- One of eight clamps that hold a spray tank between a drone's legs.
- Datum: leg axis; the tank lies toward −x.
- Leg: round carbon tube, 20 mm outside. The clamp is slid on from the leg's end and set by hand.
- Tank: a threaded M4 insert with its face at x −13.5, its axis 20 mm to the side of the leg's.
- A steel sleeve, 5.5 mm outside and 11 mm long, sits round the screw and takes its full tightening force.
- Load: full tank, pump and batteries weigh 23 kg. At 2.3 times gravity that is about 65 N for each clamp.
- Spray liquid, sun and washing water.
- 1,200 a year.

At 1,200 a year a small injection mould makes sense. Glass-filled nylon is springy enough to close on the leg and stiff enough to keep its grip.

The clamp is a ring with 3.5 mm wall, 12 mm high, and two ears that reach 26 mm from the leg's axis, with a 2 mm slit between them. One screw closes the ring and fixes it to the tank.

Nylon creeps under a tight screw, so the steel sleeve limits the squeeze. The ears are 5 and 4.6 mm thick, 11.6 mm with the slit, and the sleeve is 11 mm. The screw draws them 0.6 mm together and then seats on steel. After that the nylon bears only its own spring.

The mould parts at mid-height, with 1 degree of draft on the outside and in the slit. The 5.7 mm hole for the sleeve lies across the mould's opening, so it is drilled afterwards.

The model, in FreeCAD:

```python
"""Tank clamp. A P-clamp: the leg runs along z, and the tank lies toward -x."""

import math
import FreeCAD as App
import Part
from FreeCAD import Vector

LEG_D = 20
TANK_CLAMP_H, TANK_CLAMP_WALL, TANK_CLAMP_EAR, TANK_CLAMP_SCREW = 12, 3.5, 26, 20
TANK_CLAMP_SLIT = (6.5, 8.5)
TANK_CLAMP_FILLET = 1.5
LIMITER_L = 11
LIMITER_HOLE = 5.7
TANK_CLAMP_DRAW = 0.6  # the screw draws the ears so far together, and then seats on sleeve and insert
TANK_CLAMP_BACK = LEG_D / 2 + TANK_CLAMP_WALL - LIMITER_L - TANK_CLAMP_DRAW


def tan(degrees):
    return math.tan(math.radians(degrees))


TANK_CLAMP_HOLE = Vector(-TANK_CLAMP_BACK, TANK_CLAMP_SCREW, 0)
drilled = True

ring = LEG_D / 2 + TANK_CLAMP_WALL
draft = TANK_CLAMP_H / 2 * tan(1)


def outline(z, inset):
    """The ring with its ears at height z, drawn in by the inset."""
    r = ring - inset
    back = -TANK_CLAMP_BACK - inset
    top = TANK_CLAMP_EAR - inset
    # the fillet between ear and ring keeps its centre at every inset
    fillet = TANK_CLAMP_FILLET + inset
    reach = ring + TANK_CLAMP_FILLET
    cx = TANK_CLAMP_FILLET - TANK_CLAMP_BACK
    cy = math.sqrt(reach**2 - cx**2)
    diagonal = fillet / math.sqrt(2)

    start = Vector(-r, 0, z)
    ear_end = Vector(back, cy, z)
    ring_end = Vector(cx * r / reach, cy * r / reach, z)
    corners = [start, Vector(-r, top, z), Vector(back, top, z), ear_end]
    edges = [Part.LineSegment(a, b).toShape() for a, b in zip(corners, corners[1:])]
    edges.append(Part.Arc(ear_end, Vector(cx - diagonal, cy - diagonal, z), ring_end).toShape())
    edges.append(Part.Arc(ring_end, Vector(0, -r, z), start).toShape())
    return Part.Wire(edges)


clamp = Part.makeLoft(
    [outline(-TANK_CLAMP_H / 2, draft), outline(0, 0), outline(TANK_CLAMP_H / 2, draft)],
    True,
    True,
)
clamp = clamp.cut(Part.makeCylinder(LEG_D / 2, TANK_CLAMP_H, Vector(0, 0, -TANK_CLAMP_H / 2)))

near, far = -TANK_CLAMP_SLIT[0], -TANK_CLAMP_SLIT[1]
slit = Part.makePolygon([
    Vector(near, 0, 0),
    Vector(near + draft, 0, TANK_CLAMP_H / 2),
    Vector(far - draft, 0, TANK_CLAMP_H / 2),
    Vector(far, 0, 0),
    Vector(far - draft, 0, -TANK_CLAMP_H / 2),
    Vector(near + draft, 0, -TANK_CLAMP_H / 2),
    Vector(near, 0, 0),
])
clamp = clamp.cut(Part.Face(slit).extrude(Vector(0, TANK_CLAMP_EAR + 1, 0)))

if drilled:
    clamp = clamp.cut(
        Part.makeCylinder(LIMITER_HOLE / 2, 2 * ring, TANK_CLAMP_HOLE - Vector(ring, 0, 0), Vector(1, 0, 0))
    )

result = clamp
Part.show(result)
```
